Users of a tilting calibration table balance each payload in steps of 1 kg, by adding or removing weights one at a time from below with a hand key. The weights stack in a round cup, 170 mm across and 42 mm deep, whose floor has four M4 threads on a 120 mm circle; a stack may grow to ten and stand out of the cup, must stay central, and is carried upside down and sideways at up to 300 deg/s. All weights are to be alike, so that any can follow any other. Five go with each table, 200 a year, for use indoors.

Since all weights are alike, each must both hang from the one before and carry the next. Every disc has four countersunk holes on the 120 mm circle and four M4 threads on the same circle, an eighth of a turn on. Each new disc is turned by 45 degrees and screwed to the last one, with its heads flush.

The disc is laser cut from 6 mm S235 plate, which is cheap weight, and zinc plated against rust. At 168 mm diameter it has 1 mm of room all round in the cup, and its screws keep it central.

A plain disc of that size would weigh 1.04 kg. The 30 mm hole in the middle and the screw holes bring it to 1.00 kg.

Seven discs fill the cup's 42 mm, and the last three of a full set stand 18 mm out.

CAD program (CadQuery, mm):

```python
"""Balance weight. Each disc is screwed to the one before it, an eighth of a turn on."""

import cadquery as cq

WEIGHT_D, WEIGHT_T, WEIGHT_BORE, WEIGHT_PCD, WEIGHT_TURN = 168, 6, 30, 120, 45
CLEAR = {2.5: 2.9, 3: 3.4, 4: 4.5, 5: 5.5, 6: 6.6, 8: 9}
SUNK_HEAD = 2.24  # ISO 10642, times the thread
SCREW = 4

weight = (
    cq.Workplane("XY")
    .circle(WEIGHT_D / 2)
    .circle(WEIGHT_BORE / 2)
    .extrude(WEIGHT_T)
)

# Countersunk clearance holes
weight = (
    weight.faces(">Z")
    .workplane(origin=(0, 0, WEIGHT_T))
    .polarArray(WEIGHT_PCD / 2, 0, 360, 4)
    .cskHole(CLEAR[SCREW], SUNK_HEAD * SCREW + 0.04, 90)
)

# Threads for the next disc's screws
weight = (
    weight.faces(">Z")
    .workplane(origin=(0, 0, WEIGHT_T))
    .polarArray(WEIGHT_PCD / 2, WEIGHT_TURN, 360, 4)
    .hole(SCREW)
)

result = weight
```
